A round satellite receiver with a 44 mm base has to stand on a drone's 3 mm hatch, high enough for two 2 mm antenna leads to slip in beneath it and go down through the hatch beside its own 3 mm lead. About the receiver's axis, the hatch has a 20 mm hole and three 3.4 mm holes on a 28 mm circle at 60, 180 and 300 degrees from the nose, and M3 screws 16 mm long come up through them into threads 7.5 mm deep in the receiver. The antenna leads arrive side by side at 2.4 mm pitch from 10 degrees right of the nose, and their way in is sealed afterwards against drizzle; twenty are needed a year.

Twenty small parts with a side opening are quickest to sinter in PA12, which needs no tool and does not disturb the antennas.

The stand is a ring 36 mm across, inside the receiver's 44 mm base, so the base overhangs it and sheds water. It is 7 mm high. With 3 mm of hatch, that leaves the 16 mm screws 6 mm in the receiver's threads, short of their 7.5 mm depth.

A spigot of 19.4 mm drops 3 mm into the hatch's 20 mm hole. It centres the stand and covers the hole's cut edge, which would otherwise rub the leads. The bore is 16 mm and takes all three leads.

The antenna leads enter by a gate 8 mm wide and 5.5 mm high, turned 10 degrees to meet them. It has room for sealant round both, and 1.5 mm of ring stays above it to carry the receiver.

The model, in build123d:

```python
"""Puck stand. Its spigot centres it and lines the hatch's hole. The antenna leads come in by the gate in its side."""

from build123d import *

M3_HOLE = 3.4
HATCH_T = 3  # the hatch's thickness, and so the spigot's length
PUCK_PCD, PUCK_HOLE = 28, 20
STAND_D, STAND_H = 36, 7
STAND_BORE, STAND_PLAY, STAND_GATE, STAND_GATE_ANGLE = 16, 0.6, (8, 5.5), -10
UP = (Align.CENTER, Align.CENTER, Align.MIN)
DOWN = (Align.CENTER, Align.CENTER, Align.MAX)


def circle(diameter, count, start=0):
    return [tuple(Vector(diameter / 2, 0).rotate(Axis.Z, start + 360 * k / count))[:2] for k in range(count)]


PUCK_HOLES = circle(PUCK_PCD, 3, 60)
GATE = Plane.YZ.rotated((0, 0, STAND_GATE_ANGLE))


def gate_section(radius):
    with BuildSketch(GATE.offset(radius)) as gate:
        Rectangle(*STAND_GATE, align=(Align.CENTER, Align.MIN))
        fillet(gate.vertices().group_by(Axis.Y)[-1], 2)
    return gate.sketch


with BuildPart() as stand:
    Cylinder(STAND_D / 2, STAND_H, align=UP)
    Cylinder((PUCK_HOLE - STAND_PLAY) / 2, HATCH_T, align=DOWN)
    Hole(STAND_BORE / 2, STAND_H)
    levels = stand.edges().filter_by(GeomType.CIRCLE).group_by(Axis.Z)
    chamfer(levels[0] + levels[-1], 0.5)
    with Locations(PUCK_HOLES):
        Hole(M3_HOLE / 2, STAND_H)
    extrude(gate_section(0), amount=STAND_D, mode=Mode.SUBTRACT)

result = stand.part
```
